Two sockets under a saw's turning table receive the locking pin, one at 0° and one at 90°. The same sockets run against the end stops and trip the position switches. That makes 120 a year, and a worn one must be replaceable.

Zero is the underside of the flat steel pad, 110 mm square and 12 mm thick, that the socket hangs from. Depths go downwards.

- Pin: 40 mm, full diameter from 15 mm depth downwards, with a tapered nose above. Its guide's top is at 39 mm.
- Stop: the tip of an M16 screw, centred at 19 mm depth, meets the socket's side.
- Switch: 18 mm in diameter, centred at 24 mm depth, with its face 51 mm from the socket's axis. It needs a 3 mm gap.

Side load from the pin is up to 24 kN for a moment; the stop gives up to 6 kN.

One round collar can do all three jobs. The switch sets its outside diameter: 51 − 3 = 48 mm radius, so 96 mm. A height of 33 mm covers the switch's whole face and the stop screw, and clears the pin's guide by 6 mm.

The bore is 40.05 mm with a 2 mm lead-in for the pin. Pin and stop screw both strike here, so it is turned from toughened 42CrMo4 hollow bar.

Six M10 screws on a 70 mm circle hold it to the pad. At 27 kN each and a friction of 0.15 they just resist 24 kN of sliding; four would resist only 16. Their heads sink into 13 mm deep counterbores from below, so they clear the guide and can be reached when the seat is worn.

The part in FreeCAD (millimetres):

```python
"""Index seat. z = 0 is its lower face and z points up; the pad's underside, the brief's zero, is at z = 33."""

import math
import FreeCAD as App
import Part
from FreeCAD import Vector

CLEARANCE = {3: 3.4, 4: 4.5, 5: 5.5, 6: 6.6, 8: 9, 10: 11, 12: 13.5, 16: 17.5, 20: 22}


def circle_of(count, diameter, first=45):
    return [(diameter / 2 * math.cos(a), diameter / 2 * math.sin(a)) for a in (math.radians(first + 360 * k / count) for k in range(count))]


LOCK_D = 40
SEAT_D = 96
SEAT_H = 33
SEAT_SCREWS = circle_of(6, 70, 0)
SEAT_SINK = (18, 13)


def turned(outside, inside, height, lead=1.0):
    """A round piece with a bore, with a lead-in on every edge."""
    ring = Part.makeCylinder(outside / 2, height).cut(Part.makeCylinder(inside / 2, height))
    return ring.makeChamfer(lead, [e for e in ring.Edges if isinstance(e.Curve, Part.Circle)])


def drill(shape, z, spots, d, depth):
    """Plain holes of diameter d, down from a face."""
    return shape.cut([Part.makeCylinder(d / 2, depth, Vector(x, y, z - depth)) for x, y in spots])


piece = turned(SEAT_D, LOCK_D + 0.05, SEAT_H, lead=2)
piece = drill(piece, SEAT_H, SEAT_SCREWS, CLEARANCE[10], SEAT_H)
piece = drill(piece, SEAT_SINK[1], SEAT_SCREWS, *SEAT_SINK)

result = piece.removeSplitter()
Part.show(result)
```
